- Carries a free-running wheel in a fork.
- Datum: the wheel's middle plane.
- Two sealed ball bearings, 10 × 26 × 8 mm, lie from 6 to 14 mm on each side of it.
- Spacers of 10.2 mm bore fill the room from each bearing to the fork.
- The fork's inner faces are 72 mm apart. Its blades have 6.6 mm holes, and may be drawn inward slightly.
- Inner rings and spacers must be clamped solid, while the wheel turns freely.
- Load: 280 N across the axle, at up to 10 rpm.
- Water, resin vapour, 90 °C.
- Quantity: 480 a year.

The load is light. Half of 280 N acts 26 mm inside each blade: 140 × 26 / 98 mm³ = 37 MPa. Free-machining 303 is strong enough, resists the wet and turns quickly.

The shape serves the clamping. A collar of 13 mm diameter, 12 mm long, stands between the bearings and stops their inner rings without touching the outer ones. The 10 mm journals on both sides carry bearings and spacers.

The axle is 71 mm long, 1 mm shorter than the fork's gap. So when the screws are tightened, the blades press on the spacers and not on the axle's ends, and the whole stack becomes solid.

Narrow bearings set this length. Their inner rings may be up to 0.12 mm under 8 mm. With only 0.1 mm left on each side, the axle's end would then stand 0.02 mm proud of the spacer, and the ring would stay loose. Of the 0.5 mm on each side, the narrowest ring leaves 0.38 mm, which also covers the turning tolerances of axle and spacers.

Each end has an M6 thread 15 mm deep. Journal, collar face and thread of one side are turned together, so the bearings sit square.

The part in CadQuery (millimetres):

```python
"""Axle. Shorter than the fork's gap, so that the screws clamp spacers and inner rings."""

import cadquery as cq

PITCH = {3: 0.5, 4: 0.7, 5: 0.8, 6: 1, 8: 1.25}
LEAD_IN = 0.5
HUB_WIDTH = 28
WHEEL_BEARING = (10, 26, 8, 15.1)  # 6000: bore, outside, width, inner ring
AXLE_COLLAR = 13
AXLE_SCREW = 6
FORK_GAP = 72


def blind_threads(body, faces, d, depth):
    for face in faces:
        body = body.faces(face).workplane(origin=(0, 0, 0)).hole(d, depth)
        body = body.faces(face).workplane(origin=(0, 0, 0)).hole(d - PITCH[d], depth + 3 * PITCH[d])
    return body


def section(points):
    """Half the section of a turned piece, as (diameter, z)."""
    return cq.Workplane("XZ").polyline([(d / 2, z) for d, z in points]).close()


end, shoulder, d = FORK_GAP / 2 - 0.5, HUB_WIDTH / 2 - WHEEL_BEARING[2], WHEEL_BEARING[0]  # an inner ring may be 0.12 narrow
side = [(0, end), (d - 1, end), (d, end - LEAD_IN), (d, shoulder), (AXLE_COLLAR, shoulder)]
part = section([(x, -z) for x, z in side] + side[::-1]).revolve(360, (0, 0), (0, 1))

result = blind_threads(part, [">Z", "<Z"], AXLE_SCREW, 15)
```
